The front end of a 4 kW servo motor bolts to the machine, carries the front bearing and encloses a holding brake. Datum: mounting face z = 0, z toward the shaft end, y up.

- Machine: pilot 114.3 h7, 3 high; M12 screws from behind, 200 circle, 45°; 195 square at most.
- Steel bearing sleeve 86.1 × 19.8 on a shoulder at z = -27, bore 70; 2.6 kN across, 0.7 kN along, 110 °C.
- Retainer 107.8 across, z = -7 to 3; its 2 mm nose clamps the 18 mm bearing; four M4, 97 circle, 45°; O-ring 86 × 1.5 round the sleeve, under the retainer's flange.
- Brake: back at z = -30, spigot 70, 140 across, four M5, 124 circle, 45°; 39 N m.
- Bracket at z = -70: spigot 150 × 5; M8 at (±42, ±76); dowel 5 at (81, 10).
- Brake receptacle on top at x = -6.5, z = -15.5: shell 15.9, M3 on an 18.26 square; leads to the brake.
- IP65; 2,500 a year.

Bearing, brake and machine all locate on this piece, so I want one stiff casting whose pilot, flange face and sleeve seat are turned in one chucking. A356 from a gravity die gives sound metal for the threads.

The flange is 174 square and 16 thick. Behind it, each corner is cut back to a channel of 18 radius, centred on the M12 screw, which leaves room round the 26 spot face for a tool. The M8 heads sit in counterbores 16 deep, below the mounting face.

Inside, a hub of about 97 holds the sleeve. Four ribs some 13 wide join it to the wall and take the brake's M5 threads, 12 deep. Between the ribs the room runs on to z = -14, where the receptacle's leads turn toward the brake.

The retainer's floor lies at z = -7.15, so its nose clamps the bearing before its flange touches. Cut edges that a hand meets are broken by 0.4.

CAD program (build123d, mm):

```python
"""Front housing."""

import math
from functools import cache
from build123d import *

FRAME = 174  # across flats
ARM = 106  # width of each flat, between the corner channels
AXIS_H = FRAME / 2
FRONT_L = 70
Z_MID = -FRONT_L
DRAFT, CORE_DRAFT = 1, 2  # outside and the room's wall; hub and ribs
BLEND = 1.5
STOCK = 1.5
LEAD = 0.5  # lead-in chamfers
BREAK = 0.4  # chamfer on the cut edges that a hand meets
RECESS_L = 5.5
GLAND_W = 2
GLAND_DEPTH = 1.15
PITCH = {3: 0.5, 4: 0.7, 5: 0.8, 8: 1.25}
CLEAR = {3: 3.4, 4: 4.5, 5: 5.5, 8: 9}
SINK = {4: (8, 4.4), 5: (10, 5.5), 8: (14, 9)}
POINT = 140  # drill point


def four(x, y):
    return [(x, y), (-x, y), (-x, -y), (x, -y)]


def ring_of(count, d, start=0):
    turns = [math.radians(start + 360 * k / count) for k in range(count)]
    return [(d / 2 * math.cos(a), d / 2 * math.sin(a)) for a in turns]


def lean(length, angle=DRAFT):
    return length * math.tan(math.radians(angle))


FLANGE_T, FLANGE_CLIP = 16, 12
PILOT_D, PILOT_H = 114.3, 3
MOUNT_HOLES, MOUNT_D, MOUNT_SPOT, MOUNT_SPOT_DEPTH = ring_of(4, 200, 45), 13.5, 26, 1  # the spot face takes an M12 washer, ISO 7089
CHANNEL_R, CHANNEL_END_R, CHANNEL_EDGE_R = 18, 3, 2.5
FRONT_PARTING = -12
PAD_X, Z_PAD, PAD_W, PAD_H = -6.5, -15.5, 27, 6.5  # under the brake receptacle
BRAKE_ROOM_D, Z_BRAKE_FLOOR, FRONT_HUB_D, RIB_W = 146, -14, 97, 13
RETAINER_D, Z_RETAINER, LIP_D = 108, -7, 70
RETAINER_GAP = 0.15  # the nose clamps the bearing before the flange seats
FRONT_SPIGOT_D = 150
HOUSING_BOLTS = four(42, 76)
HOUSING_BOLT_SINK = 16
DOWEL_AT = (81, 10)
DOWEL_D = 5
DOWEL_OUT = 4
SIGNAL_BORE = 16.5
SHELL_10 = (25.4, 2.5, 18.26, 15.9, 1.06, 14.3, 15.9, 6)  # 5/8-24 UNEF
FRONT_BEARING = (40, 80, 18)
Z_FRONT_BEARING = -9
SEAT_WALL = 3
SEAT_EDGE = 0.3
FRONT_SEAT_D = FRONT_BEARING[1] + 2 * SEAT_WALL
RETAINER_SCREWS, RETAINER_SCREW_L = ring_of(4, 97, 45), 14  # M4
Z_BRAKE = -30
BRAKE_D = 138
BRAKE_PCD = 124
BRAKE_SCREWS = ring_of(4, BRAKE_PCD, 45)
Z_HUB = Z_FRONT_BEARING - FRONT_BEARING[2]


def turned(section, r=0, corners=()):
    """A ring or disc from its section (radius, z), with the numbered corners rounded."""
    with BuildPart() as body:
        with BuildSketch(Plane.XZ) as cut:
            Polygon(*section, align=None)
            if corners:
                fillet([min(cut.vertices(), key=lambda v: math.dist((v.X, v.Y), section[k])) for k in corners], r)
        revolve(axis=Axis.Z)
    return body.part


def drafted(outline, start, end, angle=DRAFT):
    """The outline at z = start, carried to z = end and narrowing by the draft."""
    with BuildPart() as body:
        face = outline.face()
        extrude(face if face.normal_at().Z > 0 else -face, amount=abs(end - start), taper=angle)
        if end < start:
            mirror(about=Plane.XY, mode=Mode.REPLACE)
    return body.part.moved(Location((0, 0, start)))


def parted(outline, parting, front, rear, angle=DRAFT):
    """Drafted both ways from the die's parting."""
    with BuildPart() as body:
        add(drafted(outline, parting, front, angle))
        add(drafted(outline, parting, rear, angle))
    return body.part


def oblong(w, h, r=0, at=(0, 0), turn=0):
    with BuildSketch() as outline:
        with Locations(at):
            RectangleRounded(w, h, r, rotation=turn) if r else Rectangle(w, h, rotation=turn)
    return outline.sketch


def disc(d, at=(0, 0)):
    with BuildSketch() as outline:
        with Locations(at):
            Circle(d / 2)
    return outline.sketch


def octagon(across, clip):
    with BuildSketch() as outline:
        Rectangle(across, across)
        chamfer(outline.vertices(), clip)
    return outline.sketch


def facing(points, z, way=1):
    """Places on a face at z that looks toward +z or -z."""
    return [Location((x, y, z), (0 if way > 0 else 180, 0, 0)) for x, y in points]


def drill_depth(d, depth):
    return depth + 3 * PITCH[d]


def tip(d):
    return d / 2 / math.tan(math.radians(POINT / 2))


def tapped(d, depth):
    """A blind tapped hole under z = 0, with its drilled run-out."""
    core, end = d - PITCH[d], drill_depth(d, depth)
    return turned([(0, 0), (d / 2 + 0.2, 0), (d / 2, -0.2), (d / 2, -depth), (core / 2, -depth), (core / 2, -end), (0, -end - tip(core))])


def reamed(d, depth):
    """A blind dowel hole under z = 0."""
    core, end = d - 0.2, depth + 1
    return turned([(0, 0), (d / 2 + 0.3, 0), (d / 2, -0.3), (d / 2, -depth), (core / 2, -depth), (core / 2, -end), (0, -end - tip(core))])


def bored(d, depth, sink_d=0, sink=0):
    """A clearance hole under z = 0, with its counterbore."""
    mouth = [(sink_d / 2, 0), (sink_d / 2, -sink), (d / 2, -sink)] if sink else [(d / 2, 0)]
    return turned([(0, 0), *mouth, (d / 2, -depth), (0, -depth)])


def broken_mouth(d):
    """The chamfer at the mouth of a hole under z = 0."""
    return turned([(0, 0), (d / 2 + BREAK, 0), (d / 2 - BREAK, -2 * BREAK), (0, -2 * BREAK)])


def outline_in(part, plane):
    """The outline of the face that lies in that plane."""
    faces = part.faces().filter_by(plane).filter_by(lambda f: abs(plane.to_local_coords(f.center()).Z) < 0.01)
    return faces.sort_by(SortBy.AREA)[-1].outer_wire()


def recess(d, z, way):
    """Section of the bore for the bracket's spigot, from its mouth on the face at z to its floor."""
    return [(d / 2 + LEAD, z), (d / 2, z + way * 2 * LEAD), (d / 2, z + way * RECESS_L)]


def top_face(x, height, z):
    """A face on top of the motor: its x runs toward the shaft end and its z up."""
    return Plane((x, AXIS_H + height, z), x_dir=(0, 0, 1), z_dir=(0, 1, 0))


def shell_holes(shell):
    return four(shell[2] / 2, shell[2] / 2)


FAR = FRAME  # a radius beyond every housing
SHELL_TAP = 7.5
BRAKE_TAP = 12
Z_RETAINER_FLOOR = Z_RETAINER - RETAINER_GAP
Z_RETAINER_GLAND = Z_RETAINER - GLAND_DEPTH
FRONT_BORE = [(RETAINER_D / 2 + LEAD, PILOT_H), (RETAINER_D / 2, PILOT_H - 2 * LEAD), (RETAINER_D / 2, Z_RETAINER_FLOOR), (FRONT_SEAT_D / 2 + GLAND_W, Z_RETAINER_FLOOR),
              (FRONT_SEAT_D / 2 + GLAND_W, Z_RETAINER_GLAND), (FRONT_SEAT_D / 2 + SEAT_EDGE, Z_RETAINER_GLAND), (FRONT_SEAT_D / 2, Z_RETAINER_GLAND - SEAT_EDGE),
              (FRONT_SEAT_D / 2, Z_HUB), (LIP_D / 2, Z_HUB), (LIP_D / 2, Z_BRAKE - STOCK - 1)]
FRONT_PILOT = [(PILOT_D / 2 - LEAD, PILOT_H), (PILOT_D / 2, PILOT_H - LEAD), (PILOT_D / 2, 0)]
BRAKE_SEAT_D = BRAKE_D + 3
PAD_FACE = top_face(PAD_X, PAD_H, Z_PAD)
PAD_HOLE_DEPTH = 33
FLANGE_FACE, FRONT_JOINT_FACE, Z_MOUNT_SEAT = Plane.XY, Plane.XY.offset(Z_MID), MOUNT_SPOT_DEPTH - FLANGE_T


@cache
def front_housing_casting():
    rear, hub_end = Z_MID - STOCK, Z_BRAKE - STOCK
    widen = lean(-FLANGE_T - rear + 1)
    with BuildPart() as channel:
        add(drafted(oblong(ARM, ARM, CHANNEL_R + widen, (ARM - widen, ARM - widen)), rear - 1, -FLANGE_T))
        fillet(channel.edges().group_by(Axis.Z)[-1], CHANNEL_END_R)
    with BuildPart() as pad:
        half = PAD_W / 2
        front, back = Z_PAD + half - FRONT_PARTING, Z_PAD - half - FRONT_PARTING
        with BuildSketch(top_face(PAD_X, -3, FRONT_PARTING)) as plan:
            Polygon((front, half - lean(front)), (0, half), (back, half + lean(back)), (back, -half - lean(back)), (0, -half), (front, lean(front) - half), align=None)
            fillet(plan.vertices().filter_by(lambda v: abs(v.X) > 1), 3)
        extrude(amount=PAD_H + STOCK + 4, dir=(0, 1, 0))
        add(parted(oblong(FRAME, FRAME + 2 * (PAD_H + STOCK)), FRONT_PARTING, 0, Z_BRAKE), mode=Mode.INTERSECT)
    with BuildPart() as room:
        wall, hub = BRAKE_ROOM_D / 2, FRONT_HUB_D / 2
        add(turned([(0, rear), (wall + lean(Z_MID - rear), rear), (wall - lean(Z_BRAKE_FLOOR - Z_MID), Z_BRAKE_FLOOR),
                    (hub + lean(Z_BRAKE_FLOOR - hub_end, CORE_DRAFT), Z_BRAKE_FLOOR), (hub, hub_end), (0, hub_end)], 3, (2, 3)))
        for turn in (45, 135):
            add(drafted(oblong(FRAME, RIB_W + 1, turn=turn), Z_BRAKE_FLOOR + 1, hub_end, CORE_DRAFT), mode=Mode.SUBTRACT)
    with BuildPart() as casting:
        add(parted(octagon(FRAME, FLANGE_CLIP), FRONT_PARTING, STOCK, rear))
        with PolarLocations(0, 4):
            add(channel.part, mode=Mode.SUBTRACT)
        on_flat = lambda p: abs(max(abs(p.X), abs(p.Y)) - AXIS_H + lean(FRONT_PARTING - p.Z)) < 0.01
        fillet(casting.edges().filter_by(lambda e: rear + 1 < (e @ 0.5).Z < 0.01 - FLANGE_T and on_flat(e @ 0.5)), CHANNEL_EDGE_R)
        add(pad.part)
        fillet(casting.edges().filter_by(lambda e: on_flat(e @ 0.5) and (e @ 0.5).Y > 0 and max(math.dist((v.X, v.Z), (PAD_X, Z_PAD)) for v in e.vertices()) < PAD_W and (e @ 0.5).Z < 0), BLEND)
        add(drafted(disc(PILOT_D + 2 * STOCK + 1), STOCK, PILOT_H + STOCK, 5))
        add(room.part, mode=Mode.SUBTRACT)
        add(turned(cored_front(hub_end)), mode=Mode.SUBTRACT)
    return casting.part


def cored_front(end):
    """Section of the stepped core in the bearing hub."""
    top, wide, seat, lip = PILOT_H + STOCK, RETAINER_D / 2 - STOCK, FRONT_SEAT_D / 2 - STOCK, LIP_D / 2 - STOCK
    return [(0, top), (wide, top), (wide - 0.5, Z_RETAINER + STOCK), (seat, Z_RETAINER + STOCK), (seat - 0.8, Z_HUB + STOCK), (lip, Z_HUB + STOCK), (lip - 0.3, end), (0, end)]


with BuildPart() as housing:
    add(front_housing_casting())
    add(turned([(0, 10), (FAR, 10), (FAR, 0), *FRONT_PILOT[::-1], *FRONT_BORE, (0, FRONT_BORE[-1][1])]), mode=Mode.SUBTRACT)
    add(turned([(0, Z_MID - 5), (FAR, Z_MID - 5), (FAR, Z_MID), *recess(FRONT_SPIGOT_D, Z_MID, 1), (BRAKE_SEAT_D / 2, Z_MID + RECESS_L), (BRAKE_SEAT_D / 2, Z_BRAKE),
                (LIP_D / 2 + LEAD, Z_BRAKE), (LIP_D / 2, Z_BRAKE + LEAD), (0, Z_BRAKE + LEAD)]), mode=Mode.SUBTRACT)
    with Locations(*facing(MOUNT_HOLES, -FLANGE_T - 1, -1)):
        add(bored(MOUNT_D, FLANGE_T + 1, MOUNT_SPOT, MOUNT_SPOT_DEPTH + 1), mode=Mode.SUBTRACT)
    with Locations(*facing(HOUSING_BOLTS, 0)):
        add(bored(CLEAR[8], FRONT_L, SINK[8][0], HOUSING_BOLT_SINK), mode=Mode.SUBTRACT)
    with Locations(*facing(RETAINER_SCREWS, Z_RETAINER_FLOOR)):
        add(tapped(4, RETAINER_SCREW_L - 4), mode=Mode.SUBTRACT)
    with Locations(*facing(BRAKE_SCREWS, Z_BRAKE, -1)):
        add(tapped(5, BRAKE_TAP), mode=Mode.SUBTRACT)
    with Locations(*facing([DOWEL_AT], Z_MID, -1)):
        add(reamed(DOWEL_D, DOWEL_OUT + 1), mode=Mode.SUBTRACT)
    with Locations(PAD_FACE):
        Box(2 * PAD_W, 2 * PAD_W, 5, align=(Align.CENTER, Align.CENTER, Align.MIN), mode=Mode.SUBTRACT)
        add(bored(SIGNAL_BORE, PAD_HOLE_DEPTH), mode=Mode.SUBTRACT)
        with Locations(*shell_holes(SHELL_10)):
            add(tapped(3, SHELL_TAP), mode=Mode.SUBTRACT)
    for face in (FLANGE_FACE, FRONT_JOINT_FACE, PAD_FACE):
        chamfer(outline_in(housing, face).edges(), BREAK)
    for points, z, way, d in ((MOUNT_HOLES, 0, 1, MOUNT_D), (MOUNT_HOLES, Z_MOUNT_SEAT, -1, MOUNT_D), (MOUNT_HOLES, -FLANGE_T, -1, MOUNT_SPOT), (HOUSING_BOLTS, 0, 1, SINK[8][0])):
        with Locations(*facing(points, z, way)):
            add(broken_mouth(d), mode=Mode.SUBTRACT)

result = housing.part
```
